The drive wheels of our floor scrubber stand outboard of two 4 mm side plates, which bend too easily by themselves. Design the member that ties those plates together and braces them.

Datum: floor under the drive axle, x right, y forward, z up. The side plates' inner faces are at x=±190 and reach down to z=54. The chassis plate's underside is at z=211. The member's front face lies at y=45; the gearmotors behind it reach y=31. Each wheel brings 488 N upward at x=±240, and up to 350 N outward at floor level.

Two lugs meet its front at x=±45 to 49, from z=120 up, and two stringers at x=±70 to 74, from z=189 up. The squeegee's arm passes below, within x=±45 and up to z=65. On the right, motor leads and a water hose pass from back to front within x=100 to 157, z=147 to 180. The place is wet. 300 a year.

The wheel tries to bend the side plate outward. A plate standing square to it resists this edge-on, so a flat 4 mm S235 plate is enough, laser cut, welded along three sides and powder coated.

A leg runs down each side plate to z=62, past the axle at 100, and leaves 8 mm of side plate for the weld. It is 18 wide at its foot and 65 at its root at z=120. There the moment is 488 × 50 + 350 × 120 = 66 N·m, and 4 × 65²/6 = 2,817 mm³ gives 24 MPa. The inner corner is rounded at 25.

Between the legs the lower edge stays at z=120, level with the lower end of the lugs' welds and well above the squeegee's arm.

The leads and hose get a slot 90 × 40 with round ends, with about 25 mm of plate left above, below and outside it. The slot is repeated on the left, so the plate cannot be welded in the wrong way round. The right slot's laser-cut edge lies a few millimetres from the leads and hose, and left bare it would chafe them through as the machine shakes. So it gets a rubber edge trim for 4 mm plate all round, about 230 mm long, pushed on after coating. The trim's wall is 1.5 mm thick, which leaves the opening clear from z=147 to 184.

The part in CadQuery (millimetres):

```python
"""Cross plate, drawn flat: x right, y up from the floor, z to the rear from the front face."""

import cadquery as cq

SIDES = (1, -1)  # right, left
FOOT_Z = 215
PLATE = 4  # chassis steel
UNDER_Z = FOOT_Z - PLATE

CHEEK_X = 190
CROSS_Z = 120
LEG_Z, LEG_FOOT, LEG_ROOT = 62, 18, 65  # the cross plate's legs brace the cheeks down past the axles

half = [(CHEEK_X, UNDER_Z), (CHEEK_X, LEG_Z), (CHEEK_X - LEG_FOOT, LEG_Z), (CHEEK_X - LEG_ROOT, CROSS_Z)]
plate = (
    cq.Workplane("XY")
    .polyline(half + [(-x, y) for x, y in half[::-1]])
    .close()
    .extrude(PLATE)
)
plate = (
    plate.edges("|Z")
    .filter(lambda e: abs(e.Center().y - LEG_Z) < 0.1 and abs(e.Center().x) < CHEEK_X - 1)
    .fillet(6)
)
plate = plate.edges("|Z").filter(lambda e: abs(e.Center().y - CROSS_Z) < 0.1).fillet(25)

slots = (
    cq.Workplane("XY")
    .pushPoints([(s * 120, (CROSS_Z + UNDER_Z) / 2) for s in SIDES])
    .slot2D(90, 40)
    .extrude(PLATE)
)
plate = plate.cut(slots)  # the right one gets a rubber edge trim

result = plate
```
